Toothed pulley wanted for the gear input of a robot's wrist, 1,500 a year.

It is driven by a bought HTD belt: 3 mm pitch, 360 mm long, 6 mm wide. The motor's pulley has 26 teeth, 138 mm away, and a single rim on the side toward the fork. The belt runs 7.2 to 13.2 mm outside the fork's face.

The gear's shaft is Ø8, with a flat 0.6 mm deep on its last 12 mm, and ends 15.9 mm outside the face. A cover closes the space at 17.8 mm.

The shaft takes up to 0.8 N·m, both ways, at 5,000 rpm. The pulley must come off with a hex key when the gear is serviced. The space is dry and closed.

The belt settles the tooth count. It has 120 pitches, and two runs of 138 mm use 92. The remaining 28 are half the teeth of both pulleys, so this one has 56 - 26 = 30.

Low inertia matters at 5,000 rpm, and the belt's pull is only 0.8 / 0.0143 = 56 N. So 6061-T6 will do, turned, with the grooves milled.

The toothed face is 7.5 mm wide for the 6 mm belt. There is one rim, 2 mm thick, on the outer side. The motor's pulley has its rim on the other side, so the two together keep the belt on. The whole is 9.5 mm long and ends flush with the shaft, 1.9 mm inside the cover.

There is no length for a hub. The M3 set screw therefore goes in through a tooth groove onto the flat, and is sunk below the groove's root, clear of the belt.

CAD program (CadQuery, mm):

```python
"""J5 pulley. Z points toward the fork, whose face lies at z = 13.9."""

import math
import cadquery as cq

BELT_PITCH = 3
LARGE_TEETH = {"J4": 40, "J5": 30}
PULLEY_FACE, PULLEY_RIM, GROOVE, GROOVE_DEPTH = 7.5, 2, 2, 1.3


def pulley_diameter(teeth):
    return round(BELT_PITCH * teeth / math.pi - 0.76, 1)


# Teeth from z = 0 up, rim below; the set screw lies on +X.
teeth = LARGE_TEETH["J5"]
bore = 8
screw = 3
screw_z = PULLEY_FACE / 2
edge = 0.3

d = pulley_diameter(teeth)
root = d / 2 - GROOVE_DEPTH

blank = (
    cq.Workplane("XZ")
    .polyline(
        [
            (d / 2 + 1.8, -PULLEY_RIM),
            (d / 2 + 1.8, 0),
            (d / 2, 0),
            (d / 2, PULLEY_FACE),
            (bore / 2 + edge, PULLEY_FACE),
            (bore / 2, PULLEY_FACE - edge),
            (bore / 2, -PULLEY_RIM + edge),
            (bore / 2 + edge, -PULLEY_RIM),
        ]
    )
    .close()
    .revolve(360, (0, 0, 0), (0, 1, 0))
)

grooves = (
    cq.Workplane("XY")
    .polarArray(root + 2.5, 0, 360, teeth)
    .slot2D(5, GROOVE)
    .extrude(PULLEY_FACE)
)

# set screw thread
floor = bore / 2 - 1.5
thread = (
    cq.Workplane("YZ", origin=(floor, 0, screw_z))
    .circle(screw / 2)
    .extrude(d / 2 - floor)
)

result = blank.cut(grooves).cut(thread)
```
